- Holds two -48 V input terminals in a power supply's steel front panel and insulates them.
- Datum: centre of the panel's window, on its outer face; x across, y up, z outward.
- Panel: 1.0 mm thick, window 24.3 x 15.1; screw holes at (x, y) -15.6, -4.8 and 8.8, 11.5.
- Each pole: an M4 screw, 8 long, into a loose square nut 7 x 3.2; ring lug up to 9 wide, cable leaving downward.
- Each terminal: tinned strip 8.4 x 1.2. It lies under the lug and runs back into the case with its underside at y -6.1.
- A snap-on guard has arms at y 6.2 and -6.2. Above, two hooks 4 wide and 0.8 deep hold at z 2.2, in line with the poles. Below, three hooks 1.6 wide and 0.6 deep hold at z 5.4, x 0 and +-11.
- 24 A, up to 72 V; flammability V-0.
- Needed: 50,000 a year.

The block must stay rigid under a tightened screw, insulate, and meet V-0, so it is moulded in PBT-GF30 V0.

Lugs 9 mm wide set the layout: two cells 9.2 mm wide, with 1.8 mm barriers, give an 11 mm pitch. The barriers stand 9 mm above the platform on which the terminals lie.

Each nut drops into a square pocket of 7.3 mm, which stops it turning, and the terminal then shuts it in. A 4.6 mm hole behind it leaves room for the screw's tip. The strip's tail runs back through a slot 1.4 mm high.

The block goes in from behind. A flange 1.2 mm wider all round bears on the panel's back, so a pull on the cables loads the flange and not the screws. Two bosses, 7 mm deep, take thread-forming screws from the front.

Small recesses above and below receive the guard's hooks. In the mould they need a slide on each side.

The model, in CadQuery:

```python
"""Terminal block. z points out of the panel's face."""

import cadquery as cq

SHEET = 1.0
DRAFT = 0.6
BLOCK_Z = 15.7
BLOCK_WIDTH = 23.8
BLOCK_HEIGHT = 14.6
POLE_PITCH, BARRIER, BARRIER_TIP, PLATFORM, BLOCK_BACK = 11, 1.8, 12, 3, 3
POLES = (-POLE_PITCH / 2, POLE_PITCH / 2)
BLOCK_FLANGE, BLOCK_EARS = 1.2, [(-15.6, -4.8), (8.8, 11.5)]
GUARD_SEAT = 6.2
GUARD_GRIP = 2.5
TOP_BARB = (0.8, (0, 2.2))
LOW_BARB = (0.6, (PLATFORM, 5.4))
BARB_WIDTH = 4
TERMINAL_SHEET = 1.2
TERMINAL_WIDTH = 8.4
NUT, NUT_HEIGHT = 7, 3.2  # square M4 nuts
PLAY = 0.1
BOARD_Z, BOARD_THICK = 8, 1.6
BOARD_TOP = BOARD_Z + BOARD_THICK
TERMINAL_DROP = BLOCK_Z - BOARD_TOP


def span(middle, size):
    return middle - size / 2, middle + size / 2


def block(x, y, z):
    """A box between limits."""
    return cq.Workplane("XY", origin=(min(x), min(y), min(z))).box(
        abs(x[1] - x[0]), abs(y[1] - y[0]), abs(z[1] - z[0]), centered=False
    )


def drafted(x, y, z):
    """A box that narrows by the draft from z[0] to z[1]."""
    foot = cq.Plane((sum(x) / 2, sum(y) / 2, z[0]), (1, 0, 0), (0, 0, z[1] - z[0]))
    return cq.Workplane(foot).rect(x[1] - x[0], y[1] - y[0]).extrude(abs(z[1] - z[0]), taper=DRAFT)


cell, top, seat = POLE_PITCH - BARRIER, BLOCK_HEIGHT, GUARD_SEAT - PLAY
body = (
    drafted(span(0, BLOCK_WIDTH), span(0, BLOCK_HEIGHT), (-SHEET, BARRIER_TIP))
    .cut(block(span(0, BLOCK_WIDTH), (seat, top), (BARRIER_TIP - GUARD_GRIP - 0.2, BARRIER_TIP)))
    .cut(block(span(0, BLOCK_WIDTH), (-seat, -top), (PLATFORM, BARRIER_TIP)))
    .cut(block(span(0, BLOCK_WIDTH), (LOW_BARB[0] - seat + PLAY, -top), LOW_BARB[1]))
)

# flange and screw bosses behind the panel
flange = (
    cq.Workplane("XY", origin=(0, 0, -SHEET))
    .rect(BLOCK_WIDTH + 2 * BLOCK_FLANGE, BLOCK_HEIGHT + 2 * BLOCK_FLANGE)
    .extrude(SHEET - BLOCK_BACK)
    .edges("|Z")
    .fillet(1)
)
body = body.union(flange)
for x, y in BLOCK_EARS:
    boss = cq.Solid.makeCone(3.1, 3.2, 7, cq.Vector(x, y, -SHEET - 7), cq.Vector(0, 0, 1))
    body = body.union(cq.Workplane(obj=boss))
body = (
    body.union(block(span(BLOCK_EARS[1][0], 6), (BLOCK_HEIGHT / 2, BLOCK_EARS[1][1]), (-SHEET, -BLOCK_BACK)))
    .union(block((BLOCK_EARS[0][0], -BLOCK_WIDTH / 2), span(BLOCK_EARS[0][1], 6), (-SHEET, -BLOCK_BACK)))
    .cut(cq.Workplane("XY", origin=(0, 0, -SHEET)).pushPoints(BLOCK_EARS).circle(2.5 / 2).extrude(-7))
)

for x in POLES:
    body = (
        body.cut(drafted(span(x, cell + 0.2), span(0, 2 * top), (BARRIER_TIP, PLATFORM)))
        .cut(block(span(x, cell), (seat, top), (0, PLATFORM)))
        .cut(block(span(x, BARB_WIDTH + 1), (seat - TOP_BARB[0] - PLAY, top), TOP_BARB[1]))
    )
    # the nut's pocket, with a way through for the screw's tip
    pocket = block(span(x, NUT + 3 * PLAY), span(0, NUT + 3 * PLAY), (PLATFORM - NUT_HEIGHT - PLAY, PLATFORM))
    body = body.cut(pocket).cut(cq.Workplane("XY", origin=(x, 0, 0)).circle(4.6 / 2).extrude(-BLOCK_BACK))
    # slot for the terminal's tail, eased for its bend
    low, lip = span(TERMINAL_SHEET / 2 - TERMINAL_DROP, TERMINAL_SHEET + 2 * PLAY)
    slot = [(low, -BLOCK_BACK), (lip, -BLOCK_BACK), (lip, PLATFORM - 0.6), (lip + 0.6, PLATFORM), (low, PLATFORM)]
    width = TERMINAL_WIDTH + 3 * PLAY
    body = body.cut(cq.Workplane("YZ", origin=(x - width / 2, 0, 0)).polyline(slot).close().extrude(width))

result = body
```
